Under each end of a microplate robot's deck lies a plate that takes the weight of a plate rack, so that the formed plastic deck doesn't have to. Please design it; we build 800 a year.

Measure from the rack's centre, x outward, z from the posts' tops.

- Four 12 mm posts stand at (-79, ±92) and (26, ±92).
- The deck's underside rests on the plate at z = 6.
- Plastic discs on the deck carry the rack at (64, ±49) and (-53, ±58.5), and its lowest microplate at (0, 0). All five are anchored in this plate. A locating pin stands in the disc at (64, -49).
- At one end of the machine a 0.2 kg drip tray hangs below. Both ends use the same part.

A full rack weighs 60 N, and all of it may come on the centre. Keep within x = -120 to 76 and y = ±108. Spilled liquid and 70% ethanol can reach it.

Everything on this plate is a point to be held in one plane, so it stays flat: 6 mm aluminium 6061-T6, laser-cut, then drilled, tapped and countersunk in a jig. It measures 171 x 206 mm and fills the height between posts and deck.

The five disc positions have M4 threads right through. Four take screws, which pull their discs down with the deck squeezed between, and the fifth takes the pin. So the rack's weight doesn't bend the deck.

The post holes are countersunk, because the deck lies directly on top and a raised head would lift it.

With 60 N at the centre and 184 mm between the rows of posts, the moment is 60 x 184 / 4 = 2,760 N mm. Across the centre hole 167 mm of plate is left, so the stress is 2,760 / (167 x 6² / 6) = 2.8 N/mm².

Four M3 threads at (-42, ±96) and (48, ±96) take the drip tray. They are in both plates, so there is only one part to stock.

The part in build123d (millimetres):

```python
"""Rack plate. Carries a rack's five discs; the origin lies under the centre disc."""

from build123d import *

REACH = 274  # from the robot's swing axis, where the x values below start, to the rack's centre
PIN_XY, SEAT_XY = (338, -49), [(338, 49), (221, 58.5), (221, -58.5)]
PLATE_R = 8
RACK_X = (175, 346)
RACK_W = 206
RACK_T = 6
POST_XY = [(x, y) for x in (195, 300) for y in (-92, 92)]
TRAY_XY = [(x, y) for x in (232, 322) for y in (-96, 96)]
CLEAR = {2: 2.4, 2.5: 2.9, 3: 3.4, 4: 4.5}
SINK = {2: 4.4, 3: 6.3, 4: 9.4}
Z = Vector(0, 0, 1)
SINKS = (Align.CENTER, Align.CENTER, Align.MAX)


def level(points, z):
    return [(x, y, z) for x, y in points]


def spots(points, out, frame=Location()):
    """A place at each point, its z along out."""
    return [frame * Plane(p, z_dir=out).location for p in points]


def drill(points, out, d, depth):
    with Locations(*spots(points, out)):
        Cylinder(d / 2, depth, align=SINKS, mode=Mode.SUBTRACT)


def sink(points, out, d, depth):
    """Clearance holes, countersunk for ISO 7046 heads."""
    drill(points, out, CLEAR[d], depth)
    with Locations(*spots(points, out)):
        Cone(d / 2, SINK[d] / 2, (SINK[d] - d) / 2, align=SINKS, mode=Mode.SUBTRACT)


with BuildPart() as plate:
    with BuildSketch():
        with Locations((sum(RACK_X) / 2 - REACH, 0)):
            RectangleRounded(RACK_X[1] - RACK_X[0], RACK_W, PLATE_R)
    extrude(amount=RACK_T)
    with Locations((-REACH, 0, 0)):
        drill(level([PIN_XY, (REACH, 0), *SEAT_XY], RACK_T), Z, 4, RACK_T)
        drill(level(TRAY_XY, RACK_T), Z, 3, RACK_T)
        sink(level(POST_XY, RACK_T), Z, 4, RACK_T)

result = plate.part
```
